- Job: ends a welded machine column and carries the lift's drive head.
- Datum: x = 0 on the column's middle, y positive to the rear.
- Below: a steel box column, outside x ±128 and y -40 to 70, wall 6 mm. A front collar runs forward to y = -109.
- Above: a head plate held by four M8 screws at x ±112, y -113 and 84.
- Around it: a sheet cover, inside x ±162 and y -124 to 98, corner radius 16. It slips on from above and takes M4 screws from both sides at y -70 and 50, 6 mm above the column's end.
- A counterweight, 242 x 96 mm over its guides, is lowered into the column from above. Ropes run at x ±89, y -81 and 15.
- Leads need a 20 mm passage at x -82, y 82.
- Load: 4.2 kN downward at the lift's peak.
- 50 a year.

The flange has to hold the head and still let the counterweight through. I laser-cut it from 12 mm S235, which welds to the column and gives the M8 holes 12 mm of thread. The same thickness leaves 4 mm of steel on each side of the M4 threads in its edges.

The opening takes the column's full inside, 244 mm wide and back to y = 64, and runs forward to y = -106 for the ropes. Its front corners are cut off at a slant. Square corners would leave only 3 mm of steel beside the front M8 threads; the slant leaves about 9.5 mm.

The outline is 0.6 mm smaller than the cover on each side. Where the cover's screws pull, 16 mm long lands stand 0.5 mm proud, so the sheet is drawn in by only 0.1 mm and does not dent. The lead hole is chamfered on its underside, where the cables enter.

The model, in CadQuery:

```python
"""Top flange."""

import cadquery as cq

SIDES = (-1, 1)
PITCH = {3: 0.5, 4: 0.7, 5: 0.8, 6: 1, 8: 1.25, 10: 1.5, 12: 1.75, 20: 2.5}
slip_gap = 0.6  # a side, between a coated cover and what it slips over
land_h = 0.5  # of the lands that the cover's screws draw it against
plate_t = 12  # this flange, and the head plate on it
col_w = 256
col_back = 70
col_wall = 6
head_w = 328
head_front = -126
head_back = 100
head_r = 18
head_t = 2
feed_hole = (-82, 82)

head_bolts = [(x, y) for x in (-112, 112) for y in (-113, 84)]
cover_screws = (-70, 50)


def blind_tap(body, plane, spots, way, m, depth):
    """A thread with its core hole two pitches deeper."""
    for d, deep in ((m, depth), (m - PITCH[m], depth + 2 * PITCH[m])):
        body = body.cut(plane.pushPoints(spots).circle(d / 2).extrude(way * deep))
    return body


inset = head_t + slip_gap
land_x = head_w / 2 - inset + land_h

plate = (
    cq.Workplane("XY", origin=(0, (head_front + head_back) / 2, 0))
    .rect(head_w - 2 * inset, head_back - head_front - 2 * inset)
    .extrude(plate_t)
    .edges("|Z")
    .fillet(head_r - inset)
)
lands = (
    cq.Workplane("XY")
    .pushPoints([(0, y) for y in cover_screws])
    .box(2 * land_x, 16, plate_t, centered=(True, True, False))
)

x, y = col_w / 2 - col_wall, col_back - col_wall
window = (
    cq.Workplane("XY")
    .polyline([(-100, -106), (100, -106), (x, -83), (x, y), (-x, y), (-x, -83)])
    .close()
    .extrude(plate_t)
    .edges("|Z and (not >Y)")
    .fillet(6)
    .edges("|Z and >Y")
    .fillet(4)
)

flange = (
    plate.union(lands)
    .cut(window)
    .faces(">Z")
    .workplane(origin=(0, 0, plate_t))
    .pushPoints([feed_hole])
    .hole(20)
    .faces("<Z")
    .edges(cq.selectors.NearestToPointSelector((*feed_hole, 0)))
    .chamfer(1)
    .faces(">Z")
    .workplane(origin=(0, 0, plate_t))
    .pushPoints(head_bolts)
    .hole(8)
)

for s in SIDES:
    side = cq.Workplane("YZ", origin=(s * land_x, 0, plate_t / 2))
    flange = blind_tap(flange, side, [(y, 0) for y in cover_screws], -s, 4, 10)

result = flange
```
